A hand knob holds down the front of a drone's canopy. It needs something firm to screw into, in the wedge between the canopy and the ramp below it.

Positions are from the body's centre: x across, y aft, z up.

- Knob: M5 stud, reaching 7 mm below the canopy's underside. Its axis is square to the canopy's skin at (0, -215, 82.8), where the skin rises 29° aft. The canopy is 1.7 mm thick.
- Ramp: passes through y = -155, z = 42.7 and rises 25° toward the nose; 1.7 mm sheet.
- Two 2.9 x 9.5 mm tapping screws come through the ramp from below, square to it, at x = ±9, z = 69.5.
- A foam seal 3 mm thick lies on the ramp, from 0.5 to 9.5 mm inside the skin line; it must stay free.
- The knob is undone at every battery change.
- 100 a year.

The room is a wedge of about 54° with a seal running through it. Printed PA12 fills that shape without a tool.

The block is 28 mm wide, which leaves nylon outside both ramp screws. From the knob's axis it reaches 9 mm aft, and about as far toward the nose, where the seal ends it. Its top lies flat under the canopy, so the knob clamps the sheet onto a solid face. The ramp's plane cuts its underside, and the seal's shape is cut out of it.

A thread in nylon would wear with daily use, so a 6 mm hole takes a melted-in M5 insert 8 mm long, with 1.5 mm of depth to spare. The ramp screws cut their own threads in 2.3 mm holes.

CAD program (FreeCAD, mm):

```python
"""Front latch block. The origin is where the knob's axis meets the canopy's outer skin; z points up along that axis, y aft along the skin."""

import math
import FreeCAD as App
import Part
from FreeCAD import Vector

WALL = 1.7
BACK = ((-384, 34, 8, 2.8, 0), (-340, 58, 24, 3, 0), (-300, 78, 40, 3.3, 0), (-260, 96, 59, 3.6, 1), (-220, 108, 80, 3.8, 9),
        (-180, 113, 102, 3.6, 25), (-140, 114, 117, 3.4, 42), (-80, 114, 125, 3.3, 56), (0, 114, 124, 3.3, 60), (80, 113, 120, 3.3, 56),
        (140, 110, 117, 3.4, 43), (200, 103, 114, 3.8, 21), (260, 93, 113, 4.6, 4), (350, 72, 110, 5.5, 0))
HULL_LEAN = 0.15
BACK_SKIRT = 42
SHOULDER_END = 300
RAMP_Y, RAMP_ANGLE = -155, 25  # the canopy's seam climbs toward the nose from here
STEP_Y = 168
STEP_DRAFT = 3
GASKET_T = 3
GASKET_W = 9
REAR_GASKET_T, GASKET_INSET = 6, 0.5  # a thicker arch on the wall behind, on whose rim the canopy comes down
KNOB_Y = (-215, 158)
LATCH_W, LATCH_REACH, LATCH_DEPTH, LATCH_SCREW_X, LATCH_SCREW_Z, INSERT_D, INSERT_L = 28, (16, 9), 20, 9, (69.5, 101), 6, 8
PLATE_T = 3.5
PLATE_GAP = 45
PLATE_OUT = PLATE_GAP / 2 + PLATE_T
DECK_POST = 15
DECK_Z = PLATE_OUT + DECK_POST + WALL


def row_at(rows, x):
    """The row at x, on a curve that passes through the rows and never overshoots them."""
    k = max(i for i in range(len(rows) - 1) if rows[i][0] <= x + 1e-9)
    step = rows[k + 1][0] - rows[k][0]
    t = (x - rows[k][0]) / step

    def slope(i, c):
        p, q = ((rows[j + 1][c] - rows[j][c]) / (rows[j + 1][0] - rows[j][0]) for j in (max(i - 1, 0), min(i, len(rows) - 2)))
        return 2 * p * q / (p + q) if p * q > 0 else 0

    return [(1 - t) ** 2 * ((1 + 2 * t) * rows[k][c] + t * step * slope(k, c))
            + t * t * ((3 - 2 * t) * rows[k + 1][c] + (t - 1) * step * slope(k + 1, c)) for c in (1, 2, 3, 4)]


def skin_point(rows, x, turn, lean, skirt):
    """A point of the section at x: a full ellipse whose flanks lean in and whose foot flares out to the chine."""
    half, height, full, flare = row_at(rows, x)
    c, s = math.cos(turn), math.sin(turn)
    reach = (abs(c) ** full + abs(s) ** full) ** (-1 / full)
    z = height * reach * s
    return Vector(x, (half - lean * z + flare * math.exp(-z / skirt * (z / skirt + 0.9))) * reach * c, z)


def raked(y, z, angle, shift, height):
    """Where a plane through (y, z), leaning aft by angle and shifted aft, passes that height."""
    return y + shift / math.cos(math.radians(angle)) + (height - z) * math.tan(math.radians(angle)), height


def across(points):
    """An outline seen from the side, drawn right across the body."""
    corners = [Vector(-2 * SHOULDER_END, y, z) for y, z in points]
    side = Part.Face(Part.makePolygon(corners + corners[:1]))
    return side.extrude(Vector(4 * SHOULDER_END, 0, 0))


def canopy_room(grown):
    """What lies above the canopy's seam: the ramp in front, the deck, and the wall behind."""
    ramp = lambda z: raked(RAMP_Y, DECK_Z, RAMP_ANGLE - 90, -grown, z)
    step = lambda z: raked(STEP_Y, DECK_Z, STEP_DRAFT, grown, z)
    return across([ramp(140), ramp(DECK_Z - grown), step(DECK_Z - grown), step(140)])


def knob_seat(y):
    """The plane of the skin under a canopy knob."""
    height = lambda y: row_at(BACK, y)[1]
    tilt = math.degrees(math.atan((height(y + 10) - height(y - 10)) / 20))
    return App.Placement(Vector(0, y, height(y)), App.Rotation(Vector(1, 0, 0), tilt))


SEAM_WALLS = ((RAMP_Y, RAMP_ANGLE - 90), (STEP_Y, STEP_DRAFT))


def latch_wall(k):
    """The face of the ramp in front or of the wall behind, where a latch block is screwed on; z points into the battery's room."""
    y, angle = SEAM_WALLS[k]
    return App.Placement(Vector(0, *raked(y, DECK_Z, angle, 0, LATCH_SCREW_Z[k])),
                         App.Rotation(Vector(1, 0, 0), (-RAMP_ANGLE, 90 - STEP_DRAFT)[k]))


LATCH_SCREWS = [[latch_wall(k) * App.Placement(Vector(s * LATCH_SCREW_X, 0, 0), App.Rotation()) for s in (-1, 1)] for k in (0, 1)]


def spline(points):
    curve = Part.BSplineCurve()
    curve.interpolate(points)
    return curve


def arch_gasket(k, foot, thick):
    """Lies on the ramp or on the wall behind, and follows the hull's skin over the crown from the height foot on one side to the other."""
    (y, angle), local = SEAM_WALLS[k], latch_wall(k).inverse()
    at = lambda z: raked(y, DECK_Z, angle, 0, z)[0]
    _, height, full, _ = row_at(BACK, at(foot))
    first, spots = math.atan(((height / foot) ** full - 1) ** (-1 / full)), []
    for j in range(25):
        z = foot
        for _ in range(20):
            point = skin_point(BACK, at(z), first + (math.pi - 2 * first) * j / 24, HULL_LEAN, BACK_SKIRT)
            z = (z + point.z) / 2
        spots.append(local.multVec(Vector(point.y, point.x, point.z)))
    skin_line, up = spline([Vector(p.x, p.y, 0) for p in spots]), (-1, 1)[k]
    skin_edge, length = skin_line.toShape(), skin_line.length()

    def inside(by):
        points = []
        for j in range(25):
            u = skin_line.parameterAtDistance(length * j / 24, skin_line.FirstParameter)
            along = skin_edge.tangentAt(u)
            points.append(skin_edge.valueAt(u) + Vector(-up * along.y, up * along.x, 0) * by)
        return points

    outer, inner = inside(GASKET_INSET), inside(GASKET_INSET + GASKET_W)
    outline = Part.Wire([spline(outer).toShape(), Part.makeLine(outer[-1], inner[-1]),
                         spline(inner).toShape(), Part.makeLine(inner[0], outer[0])])
    gasket = Part.Face(outline).extrude(Vector(0, 0, thick))
    below = Part.makeBox(2 * SHOULDER_END, 2 * GASKET_W, thick,
                         Vector(-SHOULDER_END, spots[0].y - up * GASKET_W - GASKET_W, 0))
    return gasket.cut(below)


def make_front_gasket():
    return arch_gasket(0, DECK_Z + 0.5, GASKET_T)


def make_rear_gasket():
    return arch_gasket(1, DECK_Z + GASKET_T + 0.5, REAR_GASKET_T)


k = 0

local, (inward, outward) = knob_seat(KNOB_Y[k]).inverse(), LATCH_REACH
room = canopy_room(0).transformed(local.toMatrix())
gasket = (make_front_gasket, make_rear_gasket)[k]().transformed((local * latch_wall(k)).toMatrix())

middle = (-1, 1)[k] * (inward - outward) / 2
block = Part.makeBox(LATCH_W, inward + outward, LATCH_DEPTH,
                     Vector(-LATCH_W / 2, middle - (inward + outward) / 2, -WALL - LATCH_DEPTH))
block = block.makeFillet(2, [e for e in block.Edges if e.BoundBox.ZLength > LATCH_DEPTH / 2])
block = block.common(room).cut(gasket)

insert_depth = WALL + INSERT_L + 1.5
block = block.cut(Part.makeCylinder(INSERT_D / 2, insert_depth, Vector(0, 0, -insert_depth)))
for place in LATCH_SCREWS[k]:
    block = block.cut(Part.makeCylinder(1.15, 9).transformed((local * place).toMatrix()))

result = block.removeSplitter()
Part.show(result)
```
